An energy chain on each side of a machine's column leads a line to its moving needle head: a grease hose on the left, an earth wire on the right. We need the bracket that holds the chain's fixed end. It is used on both sides, in mirrored positions.

The chain is 37 mm wide, and its middle runs 52 mm out from the column's plated steel side. It is held from the front by two M4 screws, level with the bracket's centre and 10 mm to each side of the chain's middle. The column has two M4 threads 10 mm above and below centre, 18 mm behind the chain's mounting face.

In line with the chain, 46 mm below centre, the bracket must also take an M5 grease nipple on the left and an M5 earth screw on the right, both from the front. The earth path runs through the bracket into the column.

Allow for a grease gun pressed on with 100 N. The workshop is dry. Sixty a year.

One folded angle can serve both sides if it works either way up. So the M5 thread is there twice, 46 mm above and 46 mm below centre, and turning the piece over makes a left one into a right one. The shop then cuts and stocks a single part.

It is laser-cut from 3 mm galvanised sheet and bent once. Zinc protects the steel and still conducts, so the earth screw needs no paint scraped away; a painted bracket would insulate it.

The short leg, 28 mm, lies on the column with two 4.5 mm holes. The long leg reaches out 70.5 mm, to the chain's outer edge. The height of 110 mm leaves 6.5 mm of metal beyond each M5 thread.

The grease gun is the hardest load. It presses near one end, so only half of the short leg is counted: 100 x 52 / (50 x 3² / 6) = 69 MPa at its hole. The 3 mm sheet also gives the M4 and M5 threads about four turns, so chain, nipple and earth screw need no nuts behind. All threads are tapped in a jig.

The model, in CadQuery:

```python
"""Chain anchor."""

import cadquery as cq


def pair(half, middle=0):
    return (middle - half, middle + half)


CLEARANCE = {3: 3.4, 4: 4.5, 5: 5.5, 6: 6.6, 8: 9, 10: 11, 12: 13.5}
COLUMN_W = 284
CHAIN_X = 194
CHAIN_W = 37
ANCHOR_T = 3
ANCHOR_SCREWS = pair(10)
ANCHOR_H = 110
ANCHOR_STUD_DROP = 46

reach = CHAIN_X - COLUMN_W / 2
length = reach + CHAIN_W / 2

# Sheet with a square bend of one thickness inside radius
piece = (
    cq.Workplane("XY")
    .polyline([(0, 28), (0, 0), (length, 0), (length, ANCHOR_T), (ANCHOR_T, ANCHOR_T), (ANCHOR_T, 28)])
    .close()
    .extrude(ANCHOR_H / 2, both=True)
)
piece = piece.edges("|Z").edges(cq.selectors.NearestToPointSelector((0, 0, 0))).fillet(2 * ANCHOR_T)
piece = piece.edges("|Z").edges(cq.selectors.NearestToPointSelector((ANCHOR_T, ANCHOR_T, 0))).fillet(ANCHOR_T)

# Clearance holes for the anchor's screws
screws = (
    cq.Workplane("YZ")
    .pushPoints([(18, z) for z in ANCHOR_SCREWS])
    .circle(CLEARANCE[4] / 2)
    .extrude(ANCHOR_T)
)

# Tapped holes, M4 for the chain and M5 for the studs
chain_holes = (
    cq.Workplane("XZ")
    .pushPoints([(reach + x, 0) for x in ANCHOR_SCREWS])
    .circle(4 / 2)
    .extrude(-ANCHOR_T)
)
stud_holes = (
    cq.Workplane("XZ")
    .pushPoints([(reach, z) for z in pair(ANCHOR_STUD_DROP)])
    .circle(5 / 2)
    .extrude(-ANCHOR_T)
)

result = piece.cut(screws).cut(chain_holes).cut(stud_holes)
```
